Two side walls form the body of a walking toy, 200,000 a year; each carries three turning 2 mm steel axles, and for half of every step the toy rests on their lower edges. From the middle of that edge (y back, z up, in mm) the axles lie at (-28, 17.2), (28, 17.2) and (0, 45.2), and a 2.5 mm floor board with its top at z = 6 brings pairs of tabs, 6.5 wide at 11.5 pitch, at y = ±28, with a 2 mm screw between each pair. A roof board lies level at z = 51.5, centred, and a face board lies on a 60° front slope, centred at (-23.3, 42.8); both are 2.5 thick with paired slots 6.75 x 2.75 at 11.5 pitch and a hole between for a 2 x 6 screw. A child may press down with 50 N.

Everything that meets this wall is a flat board, a screw or a round axle, so it is one laser-cut piece of 2.5 mm plywood. The roof height and the 60° slope give a cut-off triangle on a 96 mm base. With the lower corners rounded to 4 mm, 82 mm of flat edge is left to stand on.

The axles run directly in 2.3 mm holes, which saves bushes on a slow, lightly loaded toy. The floor's tabs enter slots with 0.25 mm of play, and 3.4 mm of wood remains below them.

The top edge and the front slope each carry two 6.5 mm tabs with a slit, 1.2 mm wide and 4 mm deep, for the screw. The top slit is the tight spot: it ends 1.15 mm above the upper axle's hole. The 6 mm screw reaches only 3.5 mm into it, so it stays clear of the axle.

The part in FreeCAD (millimetres):

```python
"""Wall, laid flat: from the middle of the lower edge x runs back (the brief's y) and y runs up (the brief's z); the thickness is along z."""

import FreeCAD as App
import Part
from FreeCAD import Vector
from math import cos, radians, sin, tan

PLY = 2.5  # basswood model ply
SIDE_BASE, SIDE_HEIGHT, SIDE_ANGLE, SIDE_CORNER = 96, 51.5, 60, 4  # outline of the wall
FLOOR_TOP = 6
FACE_DROP = 10  # middle of the face, down the slope from the wall's top corner
TAB, TAB_PITCH, TAB_PLAY = 6.5, 11.5, 0.25  # a pair of tabs has a screw between them
SLIT, SLIT_DEPTH = 1.2, 4  # pilot for a screw in a board's edge
NIB = (0.6, 0.4)
WALL_NIBS = (21, 21)
SCREW_HOLE = 2.2
AXLE_HOLE = 2.3
AXLE_SPAN, TOP_RISE = 56, 28
BOX_HEIGHT = 22.4
SIDE_TOP = SIDE_BASE - 2 * SIDE_HEIGHT / tan(radians(SIDE_ANGLE))
AXLE_Z = FLOOR_TOP + BOX_HEIGHT / 2
AXLES = [(-AXLE_SPAN / 2, AXLE_Z), (AXLE_SPAN / 2, AXLE_Z), (0, AXLE_Z + TOP_RISE)]  # front, rear, top
FACE_AT = (-SIDE_TOP / 2 - FACE_DROP * cos(radians(SIDE_ANGLE)), SIDE_HEIGHT - FACE_DROP * sin(radians(SIDE_ANGLE)))


def block(width, height, x=0):
    """A box as thick as the ply, centred on (x, 0)."""
    return Part.makeBox(width, height, PLY, Vector(x - width / 2, -height / 2, 0))


def place(shape, at, angle=0):
    """A copy of the shape, turned about z and then moved to a point of the wall."""
    return shape.rotated(Vector(0, 0, 0), Vector(0, 0, 1), angle).translated(Vector(at[0], at[1], 0))


def side_outline(nibs):
    """The wall's cut-off triangle, with the three axle holes."""
    points = [
        Vector(-SIDE_BASE / 2, 0, 0),
        Vector(SIDE_BASE / 2, 0, 0),
        Vector(SIDE_TOP / 2, SIDE_HEIGHT, 0),
        Vector(-SIDE_TOP / 2, SIDE_HEIGHT, 0),
    ]
    side = Part.Face(Part.makePolygon(points + points[:1])).extrude(Vector(0, 0, PLY))
    corners = [e for e in side.Edges if abs(e.CenterOfMass.x) > SIDE_BASE / 2 - 0.01]
    side = side.makeFillet(SIDE_CORNER, corners)
    side = side.multiFuse([
        place(block(*NIB), (way * (SIDE_BASE / 2 - z / tan(radians(SIDE_ANGLE))), z), -way * SIDE_ANGLE)
        for way, z in zip((-1, 1), nibs)
    ])
    return side.cut([Part.makeCylinder(AXLE_HOLE / 2, PLY, Vector(x, y, 0)) for x, y in AXLES])


def tab_pair():
    """Two tabs that stand on an edge along x."""
    return [block(TAB, 2 * PLY, x) for x in (-TAB_PITCH / 2, TAB_PITCH / 2)]


def slot_pair():
    """Slots for two tabs, and the screw's hole between them."""
    slots = [block(TAB + TAB_PLAY, PLY + TAB_PLAY, x) for x in (-TAB_PITCH / 2, TAB_PITCH / 2)]
    return slots + [Part.makeCylinder(SCREW_HOLE / 2, PLY)]


outline, tabs, slots = side_outline(WALL_NIBS), tab_pair(), slot_pair()
edges = [((0, SIDE_HEIGHT), 0), (FACE_AT, SIDE_ANGLE)]
wall = outline.multiFuse([place(tab, at, angle) for at, angle in edges for tab in tabs])
wall = wall.cut([place(block(SLIT, 2 * SLIT_DEPTH), at, angle) for at, angle in edges])
wall = wall.cut([place(slot, (y, FLOOR_TOP - PLY / 2)) for y, _ in AXLES[:2] for slot in slots])

result = wall.removeSplitter()
Part.show(result)
```
